Under each arm of a toy quadcopter hangs a motor that sheds about 2 W in hover and must be covered yet cooled. Measured from the rotor axis (x outward) and from the seat in the arm (z = 0), the motor is 8.5 in diameter at x = −11.375 with its lower end at z = −19.1 and leads looping some 3 mm below that; a sleeve of 9.7 mm surrounds it down to z = −9.6, and a shaft tube of 5.6 mm stands at x = 0, with the shaft's end at z = −9.75. The arm's opening wraps circles of radius 6.6 at x = −11.7 and 7.5 at x = 1.8, and a plate at z = 0.9 clamps whatever lies on the seat; the floor is 69 below, and 400,000 are needed a year.

Nothing pulls on this cover except its own weight and an occasional knock, so thin polypropylene will do: 0.75 mm walls, injection moulded. It drops in from above, and a flange 0.9 mm thick and 0.9 wide fills the gap under the clamping plate, which saves any screw.

The body follows what it covers. It is deep at the motor, down to z = −24.3, which leaves room for the looped leads, and its outer end slopes up under the short shaft tube. Two ledges stand 0.25 mm below the motor's end, so a motor that works loose can't slip out of its grip.

Three upright slots on each side, 1.9 mm wide, let air across the can. Their lower ends step up with the slope. They face sideways, so blades in the mould draw out to form them.

The model, in build123d:

```python
"""Motor pod. Heights are above the floor: the seat, which is z = 0 in the brief, lies at POD_SEAT."""

import math
from build123d import *

WALL = 0.9
MODULE, PINION_TEETH, GEAR_TEETH = 0.35, 9, 56
MOTOR_X = -MODULE * (PINION_TEETH + GEAR_TEETH) / 2  # the motor's axis lies inward of the rotor's by the centre distance of their gears
MOTOR_L = 20
POD_SEAT = 69.3
CARRIER_Z = POD_SEAT + WALL
POD_X, POD_BOTTOM, POD_FOOT_R = -11.7, 45, 5.3
POD_ROWS = [(47.3, 5.7, -10.8, 5.55), (52, 5.9, -5.4, 5.8), (58, 6.1, -1.2, 6.2), (64, 6.3, 1.0, 6.9), (POD_SEAT, 6.5, 1.8, 7.4)]
POD_WALL, POD_FLANGE = 0.75, 0.9
POD_LEANS = (0.05, 0.42, 0.2, 0.1, 0)  # how much thicker the sloping end is, measured level
POD_SLOT_W, POD_SLOT_TOP = 1.9, 66.3
POD_SLOTS = [(-14.2, 50.8), (-9.2, 56), (-4.2, 61)]  # x and lower end


def slope(degrees):
    return math.tan(math.radians(degrees))


def pin(radius, start, end, draft=0.5):
    """A round pin along z that has its radius at its end, and widens toward its start."""
    root = radius + abs(end - start) * slope(draft)
    plane = Plane((0, 0, start), z_dir=(0, 0, end - start))
    return Solid.make_cone(root, radius, abs(end - start), plane) if draft else Solid.make_cylinder(radius, abs(end - start), plane)


def block(xs, ys, start, end, draft=0.5):
    """A rib or block along z that spans xs and ys at its end, and widens toward its start."""
    grow = abs(end - start) * slope(draft)
    (x0, x1), (y0, y1) = sorted(xs), sorted(ys)
    return Solid.make_loft([Wire.make_polygon([(x0 - g, y0 - g, z), (x1 + g, y0 - g, z), (x1 + g, y1 + g, z), (x0 - g, y1 + g, z)]) for z, g in ((start, grow), (end, 0))], ruled=True)


def teardrop(z, x0, r0, x1, r1):
    """The outline round two circles on the x axis, at height z."""
    sin = (r0 - r1) / (x1 - x0)
    cos = math.sqrt(1 - sin * sin)
    a, b = [[Vector(x + r * sin, side * r * cos, z) for side in (1, -1)] for x, r in ((x0, r0), (x1, r1))]
    return Wire([Edge.make_three_point_arc(a[0], (x0 - r0, 0, z), a[1]), Edge.make_line(a[1], b[1]), Edge.make_three_point_arc(b[1], (x1 + r1, 0, z), b[0]), Edge.make_line(b[0], a[0])])


def pod_body(wall=0):
    """The pod's outside, or what lies a wall's thickness inside it."""
    rows = [(z + wall * (k == 0), r - wall, x - wall * lean, end - wall) for k, ((z, r, x, end), lean) in enumerate(zip(POD_ROWS, POD_LEANS))]
    with BuildPart() as body:
        add(Solid.make_loft([teardrop(z, POD_X, r, x, end) for z, r, x, end in rows]))
        with BuildPart() as foot:
            add(Pos(POD_X + 0.1, 0) * pin(POD_FOOT_R - wall, POD_ROWS[0][0] + wall + 0.2, POD_BOTTOM + wall, 2))
            fillet(foot.edges().group_by(Axis.Z)[0], 1.3 - wall)
        z, r, x, end = rows[-1]
        grow = 0 if wall else POD_FLANGE
        add(Solid.extrude(Face(teardrop(z, POD_X, r + grow, x, end + grow)), (0, 0, WALL + wall / 10)))
    return body.part


def pod_slots(y0, y1):
    with BuildSketch(Plane.XZ.offset(-y0)) as side:
        for x, low in POD_SLOTS:
            with Locations((x, (low + POD_SLOT_TOP) / 2)):
                SlotOverall(POD_SLOT_TOP - low, POD_SLOT_W, rotation=90)
    return [Solid.extrude(face, (0, y1 - y0, 0)) for face in side.sketch.faces()]


with BuildPart() as room:
    add(pod_body(POD_WALL))
    for side in (1, -1):  # ledges under the motor
        add(block((MOTOR_X - WALL / 2, MOTOR_X + WALL / 2), (side * 3, side * 7), POD_BOTTOM, CARRIER_Z - MOTOR_L - 0.25), mode=Mode.SUBTRACT)
with BuildPart() as pod:
    add(pod_body())
    add(room.part, mode=Mode.SUBTRACT)
    add(pod_slots(-10, 10), mode=Mode.SUBTRACT)

result = pod.part
```
